Background: the middle link of each robot finger is bare metal, and needs a gripping surface that the user can replace by hand.

Datum: the link's lower pin axis, along x; z runs toward the fingertip.

- Seat: a rounded core 16 x 15 mm (x by y), corner radius 6.7 mm, sunk 1 mm below the link's 18 x 17 mm outside.
- The seat ends at z = 18.5 mm above, and below at an arc of 11.5 mm radius round the pin, inside which the neighbouring link's round cheeks, of 10.6 mm radius, swing 90 degrees each way.
- The surface should finish about flush with the link.
- Cord adjusters lie in pockets in the core's front and back. They must stay covered in use and be reachable without cutting anything.
- It grips on both faces, with up to 14 N at a fingertip, in dry indoor use.
- 1,000 a year.

A closed sleeve held by its own stretch needs no glue, so it rolls back for the adjusters and comes off when worn. Silicone gives the grip and the stretch, and one simple mould with a core forms it.

The inside is moulded 15.6 x 14.6 mm, 0.2 mm smaller all round than the metal core, which stretches it by about 3%. The outside is 18 x 17 mm. The wall is therefore 1.2 mm at the rib crests as moulded, and thins a little when stretched into its 1 mm recess.

Ribs run right round at a 1.3 mm pitch, 0.15 mm deep, so both faces grip alike. They are shallow enough to leave the mould easily.

The upper edge is flat at z = 18.5 mm. The lower edge follows the 11.5 mm arc, so the band covers 10.8 mm of height on the gripping faces and 7 mm at the sides, and stays clear of the swinging joint.

The model, in CadQuery:

```python
"""Short band."""

import math
import cadquery as cq

OUTER_SECTION = (18, 17, 7.7)
MIDDLE_LENGTH = 28
SHOULDER_R = 10.9
WINDOW_DEPTH, SHOULDER_HEIGHT, RIM = 8.9, 6.9, 0.6
BAND_WALL, RIB_PITCH, RIB_DEPTH, STRETCH = 1, 1.3, 0.15, 0.2  # the band is moulded smaller than its core by the last all round, 3%, and rolls off for service


def outline(section, less=0):
    """A digit's rounded section."""
    return (
        cq.Sketch()
        .rect(section[0] - 2 * less, section[1] - 2 * less)
        .vertices()
        .fillet(section[2] - less)
        .reset()
    )


def bar(section, z0, z1, less=0):
    """A length of a digit's rounded section."""
    return cq.Workplane("XY", origin=(0, 0, z0)).placeSketch(outline(section, less)).extrude(z1 - z0)


def round_pin(r, length=30):
    """The room within r of the pin at the origin."""
    return cq.Workplane("YZ").circle(r).extrude(length / 2, both=True)


def band_top(length):
    return length - WINDOW_DEPTH - RIM


def band_body(section, length):
    """A band's ribbed outside, filled."""
    top = band_top(length)
    ribs = [
        outline(section, RIB_DEPTH * (k % 2)).moved(cq.Location(cq.Vector(0, 0, top - k * RIB_PITCH / 2)))
        for k in range(2 * math.ceil((top - SHOULDER_HEIGHT) / RIB_PITCH) + 1)
    ]
    return cq.Workplane("XY").placeSketch(*ribs).loft(ruled=True).cut(round_pin(SHOULDER_R + RIM))


section = OUTER_SECTION
length = MIDDLE_LENGTH

result = band_body(section, length).cut(bar(section, 0, length, BAND_WALL + STRETCH))
```
